This is the fixed core of a drone's outrunner motor: it holds the stator outside and the shaft's bearings inside. Heights are from the pod's mounting face.
- Pod: a 24 mm recess, 2.3 mm deep, centres the part. Four M3 screws come from below on a 32 mm circle.
- Three 2.4 mm motor leads rise at 24.5 mm radius, through 4.3 mm seals in the pod's floor, and must stay clear.
- Stator: 40 mm bore, 15 mm high, its underside at 8 mm, bonded on.
- Bearings: 8 x 19 x 6 mm, at 3 to 9 and 18 to 24 mm. The lower one is pressed in from below and takes 117 N of upward thrust. The upper one is lifted by a 1 mm high wave washer, then bonded.
- Torque up to 3.2 N m, speed up to 6,100 rpm.
- Low mass; rain can reach it.
- 800 a year.

Stator and bearings must share one axis, so the part is turned from 6061-T6 bar, then milled and anodised.

The lower bearing seat is 18.99 mm, a light press. It ends at a shoulder, where the bore narrows to 16.5 mm, and thrust pushes the outer ring up against it. The upper seat is 19.02 mm, so that ring can slide while the wave washer lifts it. The washer rests on the shoulder's other side, at 17 mm.

Outside, a 23.9 mm register enters the pod's recess. The foot is 44 mm across, which keeps it inside the motor leads, and 8 mm high, so its top supports the stator. Above it a 39.96 mm spigot leaves a thin bond gap.

Eight 7 mm holes on a 30 mm circle take out weight. Four go down to 2 mm above the mounting face. The other four stop at 12 mm, above the tapped holes of the mounting screws.

The part in CadQuery (millimetres):

```python
"""Stator carrier. The pod's mounting face is at z = 8, so heights here are 8 mm more than those measured from that face."""

import math
import cadquery as cq

MOTOR_Z = 8
PILOT_D = 24
PILOT_H = 2
MOTOR_PCD = 32
STATOR_Z = 16
STATOR_BORE = 40
BEARING_D = 19
BEARING_W = 6
BEARING_ZS = (11, 26)
BEARING_SEAT = BEARING_D - 0.01
FLOATING_SEAT = BEARING_D + 0.02
PRELOAD_WASHER = (18.6, 14.5, 1)        # 1.8 high when free: it lifts the upper outer ring with 30 N while that ring's retaining compound cures
PRELOAD_Z = BEARING_ZS[1] - PRELOAD_WASHER[2]
CARRIER_FOOT, CARRIER_TOP, CARRIER_BORE, CARRIER_HOLE, CARRIER_HOLE_PCD, CARRIER_TAP = 44, 32, 16.5, 7, 30, 8


def polar(r, degrees):
    return r * math.cos(math.radians(degrees)), r * math.sin(math.radians(degrees))


MOTOR_SCREWS = [polar(MOTOR_PCD / 2, 45 + 90 * i) for i in range(4)]
CARRIER_HOLES = [([polar(CARRIER_HOLE_PCD / 2, start + 90 * i) for i in range(4)], floor) for start, floor in ((0, MOTOR_Z + 2), (45, MOTOR_Z + CARRIER_TAP + 4))]

low, seat, floating, r = MOTOR_Z - PILOT_H, BEARING_SEAT / 2, FLOATING_SEAT / 2, STATOR_BORE / 2 - 0.02
carrier = (
    cq.Workplane("XZ")
    .polyline([(seat + 0.4, low), (PILOT_D / 2 - 0.35, low), (PILOT_D / 2 - 0.05, low + 0.3), (PILOT_D / 2 - 0.05, MOTOR_Z), (CARRIER_FOOT / 2, MOTOR_Z), (CARRIER_FOOT / 2, STATOR_Z), (r, STATOR_Z),
               (r, CARRIER_TOP - 0.6), (r - 0.6, CARRIER_TOP), (floating + 0.3, CARRIER_TOP), (floating, CARRIER_TOP - 0.3), (floating, PRELOAD_Z), (CARRIER_BORE / 2, PRELOAD_Z),
               (CARRIER_BORE / 2, BEARING_ZS[0] + BEARING_W), (seat, BEARING_ZS[0] + BEARING_W), (seat, low + 0.4)])
    .close()
    .revolve(360, (0, 0, 0), (0, 1, 0))
)
for places, floor in CARRIER_HOLES:
    carrier = carrier.cut(cq.Workplane("XY", origin=(0, 0, floor)).pushPoints(places).circle(CARRIER_HOLE / 2).extrude(CARRIER_TOP))
carrier = carrier.cut(cq.Workplane("XY", origin=(0, 0, MOTOR_Z)).pushPoints(MOTOR_SCREWS).circle(1.5).extrude(CARRIER_TAP + 1.5))

result = carrier
```
